Grinding dust conducts, and this enclosure has mains inside. Design the seal under its flat lid.

The lid is 170 × 140 mm with 1.5 mm corners. Taking its middle as datum, four M4 screws pass at (±65, ±60.5). Along the two long sides the box offers flat lips, 16 mm wide. At the two short ends it offers only the edge of a 1.5 mm sheet, flush with the lid's outline. When the screws are tight, the lid is to stand 2 mm off the box, but neither of them has a stop to hold it there.

The opening between the lips must stay clear, since a circuit board passes through it. The lid comes off for service, and the seal should stay with it. The box is bent and welded, so its rim won't be quite flat. 400 a year.

The rim is uneven and the screws are few, so the seal has to be soft: self-adhesive closed-cell foam, 3 mm thick. Closing the lid to 2 mm squeezes it by a third, which takes up the unevenness without bowing the lid. Foam alone wouldn't stop the lid at 2 mm, though: tight screws would crush it at the corners and bow the lid between them. So each of the four screw holes takes a steel spacer round the screw, 2 mm long, 8 mm outside and 4.3 mm inside. The holes are 7 mm, where the screws alone would need 4.5 mm. Being tight, the holes keep the spacers in the foam when the lid comes off, so that none drops among the live parts. Closed cells keep dust out of the foam itself, and the adhesive holds it on the lid.

It is one closed frame, so there are no joints to leak. A steel-rule die cuts it in one stroke. That is a simple blade in a board, reasonable at 400 a year.

The outside follows the lid. Along the lips the frame is 16 mm wide, their full width, and the four 7 mm screw holes lie within it. Stretched over the 8 mm spacers, they still leave 2.5 mm of foam toward the opening. At the ends it is 8 mm wide. Only 1.5 mm of edge presses there, but the extra width keeps the frame from tearing as it is handled. That width all lies inward, so it doesn't help a frame that is stuck too far in: at 1.5 mm the edge is bare and dust gets through. The screws' play in the lid can take 0.25 mm of this, so each end of the frame must be stuck within 0.5 mm of the lid's. The inner corners have a 3 mm radius.

The model, in FreeCAD:

```python
"""Lid gasket. Self-adhesive closed-cell foam, drawn before it is squeezed."""

import FreeCAD as App
import Part
from FreeCAD import Vector

BOX_L = 170
BOX_H = 140
LIP_W = 16
LID_R = 1.5
GASKET_T = 3
GASKET_END_W = 8
GASKET_R = 3
GASKET_HOLE = 7  # tight on the 8 mm steel spacers that stop the lid at 2 mm
LID_SCREWS = [(x, y) for x in (-65, 65) for y in (-60.5, 60.5)]


def rounded_plate(length, width, radius):
    plate = Part.makeBox(length, width, GASKET_T, Vector(-length / 2, -width / 2, 0))
    corners = [e for e in plate.Edges if e.BoundBox.ZLength > GASKET_T / 2]
    return plate.makeFillet(radius, corners)


outside = rounded_plate(BOX_L, BOX_H, LID_R)
opening = rounded_plate(BOX_L - 2 * GASKET_END_W, BOX_H - 2 * LIP_W, GASKET_R)
holes = [Part.makeCylinder(GASKET_HOLE / 2, GASKET_T, Vector(x, y, 0)) for x, y in LID_SCREWS]

gasket = outside.cut([opening] + holes)

result = gasket
Part.show(result)
```
